The gas spring that balances our robot's arm pushes with 22 to 30 kN. Each of its ends hangs on one of these pins, beside a casting: 800 pins a year.

Take the spring's centre plane as zero. The spring's eye is 58 mm thick and holds a self-aligning roller bearing, 50 mm bore and 23 wide, in its middle. On the outer side, away from the casting, a seal with a 60 mm lip closes the eye. On the other side a loose 60 mm spacer fills the space from bearing to casting.

The casting's face is 70 mm from zero. It has a 50 mm bore, 80 deep, and from there a 17.5 mm hole runs another 100 mm to its far side.

The pin must not turn or work loose, and must come out for a spring change. Dust and grease all round.

It is a cantilever: 30 kN acts 70 mm from the casting's face. That is 2,100 N m, and on a 50 mm round it gives 2.1 × 10⁶ / 12,270 = 171 MPa, which rises and falls with every stroke. Tempered 42CrMo4 carries that with a good reserve, so the shank keeps the bearing's 50 mm from end to end.

The head is 60 mm across. Its inner face holds the bearing's inner ring, its outside is the seal's track, and it ends 2 mm proud of the eye. The edge round its inner face goes first through the seal's lip, and a square edge can cut it. So that edge has a smooth lead-in, 1.5 mm off the radius over a length of 4 mm. The bearing's ring still has a 57 mm face to bear on, and once the pin is home the lip runs on the full 60 mm.

The shank goes 78 mm into the 80 mm bore. An M16 thread, 34 mm deep, in its end takes a long screw from the casting's far side. Because the pin stops short of the bottom, the screw pulls head, bearing and spacer hard against the casting. That clamps the pin against turning, and one screw frees it. Before that screw is touched, the arm must be propped and the gas let out of the spring: charged, it never pushes with less than 22 kN. The pin is turned from bar with a slight slip in the bore.

The model, in FreeCAD:

```python
"""Spring pin."""

import FreeCAD as App
import Part
from FreeCAD import Vector

LINK_PLANE = 115  # a plane in the casting, this far to the right of the robot's middle; SPRING_BOSS_NEAR counts from it, SPRING_PLANE from the middle
SPRING_PLANE = -55
SPRING_BOSS_NEAR = -100
SPRING_PIN_D = 50
SPRING_PIN_DEPTH = 80
SPRING_RING_BORE = 60
EYE_THICK = 58
EYE_BEARING = 23


def turned(profile):
    """A solid of revolution about Z, from corners (radius, z)."""
    points = [Vector(r, 0, z) for r, z in profile]
    face = Part.Face(Part.makePolygon(points + points[:1]))
    return face.revolve(Vector(0, 0, 0), Vector(0, 0, 1), 360)


SLIP = 0.02  # a sliding fit takes this off the shaft's radius
SEAL_LEAD, SEAL_LEAD_LENGTH = 1.5, 4  # the head's lead-in, off its radius and along it: smooth, so that it spares the seal's lip
SPRING_GAP = LINK_PLANE + SPRING_BOSS_NEAR - SPRING_PLANE
SPRING_PIN_END = SPRING_GAP + SPRING_PIN_DEPTH - 2
SPRING_PIN_PROFILE = [(0, -EYE_THICK / 2 - 2), (SPRING_RING_BORE / 2 - 1, -EYE_THICK / 2 - 2), (SPRING_RING_BORE / 2, -EYE_THICK / 2 - 1),
                      (SPRING_RING_BORE / 2, -EYE_BEARING / 2 - SEAL_LEAD_LENGTH), (SPRING_RING_BORE / 2 - SEAL_LEAD, -EYE_BEARING / 2),
                      (SPRING_PIN_D / 2 - SLIP, -EYE_BEARING / 2), (SPRING_PIN_D / 2 - SLIP, SPRING_PIN_END - 3), (SPRING_PIN_D / 2 - 1, SPRING_PIN_END), (0, SPRING_PIN_END)]
SPRING_PIN_HOLES = [(Vector(0, 0, SPRING_PIN_END), 16, 34)]
blank = turned(SPRING_PIN_PROFILE)

part = blank
for place, d, depth in SPRING_PIN_HOLES:
    part = part.cut(Part.makeCylinder(d / 2, depth, place, Vector(0, 0, -1)))

result = part
Part.show(result)
```
